A flat three-core lead, 3.6 x 1.2 mm, leaves a small servo through its plastic end wall. We need something there that holds the lead, keeps dust out and stops it from kinking at the edge. The servo works in a vibrating model helicopter, near grease.

The wall is 1.0 mm thick. The notch in it is 5.85 mm wide at its mouth and 2.9 mm high, with sides that lean in slightly. It is open at the bottom until a flat cover closes it, so the piece can be slipped in from there with the lead already through it. Inside, a circuit board ends 1.2 mm from the wall. Outside there is room for 5 mm of length, 9 mm of width and 5 mm of height.

Quantity: 20,000 a year.

The closing cover can do the clamping, so the grommet needs no fastener. Its neck is 6 x 3.2 mm in a notch 2.9 mm high. When the cover goes on, the neck is squeezed by 0.3 mm and grips the lead. The lead's slot is 3.6 x 1.2 mm, the same as the lead.

A flange on each side of the wall keeps it from being pulled through. Both are 7.4 mm wide, so they overlap the notch by about 0.8 mm a side. The inner one is 0.9 mm thick, to clear the board, and no higher than the notch, so that it sits on the cover. The outer one is 4.2 mm high and covers the joint.

Outside, the body goes on as a tapered sleeve to 4.2 mm from the wall, which spreads the lead's bend. NBR stands up to the grease. It is pressed round a flat core pin that forms the slot.

The part in build123d (millimetres):

```python
"""Grommet. Along +X from the outside of the end wall, its middle on the lead."""

from math import radians, tan
from build123d import *

LOWER_SEAM = 2.2
DRAFT = 0.6
EAR_Z = 25.1
MIDDLE_WALL = 1.4
DECK_Z = 20
NECK_W, NECK_H, GROMMET_L = 6, 3.2, 4.2
SQUEEZE = 0.3  # the notch is so much smaller than the neck, which then grips the lead
FLANGE_W, FLANGE_H, FLANGE_T, INNER_FLANGE_T = 7.4, 4.2, 1.3, 0.9
CORE_D = 1.2


def lean(height, angle=DRAFT):
    return height * tan(radians(angle))


FOOT_INSET = lean(EAR_Z - LOWER_SEAM)  # the case is widest at EAR_Z, under its mounting ears, and narrows down to the cover
MOUTH_INSET = MIDDLE_WALL - lean(DECK_Z - LOWER_SEAM)


def lead_slot():
    with BuildSketch(Plane.YZ) as sketch:
        SlotOverall(3 * CORE_D, CORE_D)
    return sketch.sketch


wall = MOUTH_INSET - FOOT_INSET + 0.05
with BuildPart() as grommet:
    with BuildSketch(Plane.YZ):
        RectangleRounded(FLANGE_W, FLANGE_H, 0.8)
    extrude(amount=FLANGE_T)
    with BuildSketch(Plane.YZ.offset(FLANGE_T)):
        RectangleRounded(NECK_W + 0.3, NECK_H + 0.1, 1)
    extrude(amount=GROMMET_L - FLANGE_T, taper=5)
    with BuildSketch(Plane.YZ):
        Rectangle(NECK_W, NECK_H)
    extrude(amount=-wall)
    with BuildSketch(Plane.YZ.offset(-wall)):
        Rectangle(FLANGE_W, NECK_H - SQUEEZE)
    extrude(amount=-INNER_FLANGE_T)
    extrude(lead_slot(), amount=GROMMET_L, both=True, mode=Mode.SUBTRACT)

result = grommet.part
```
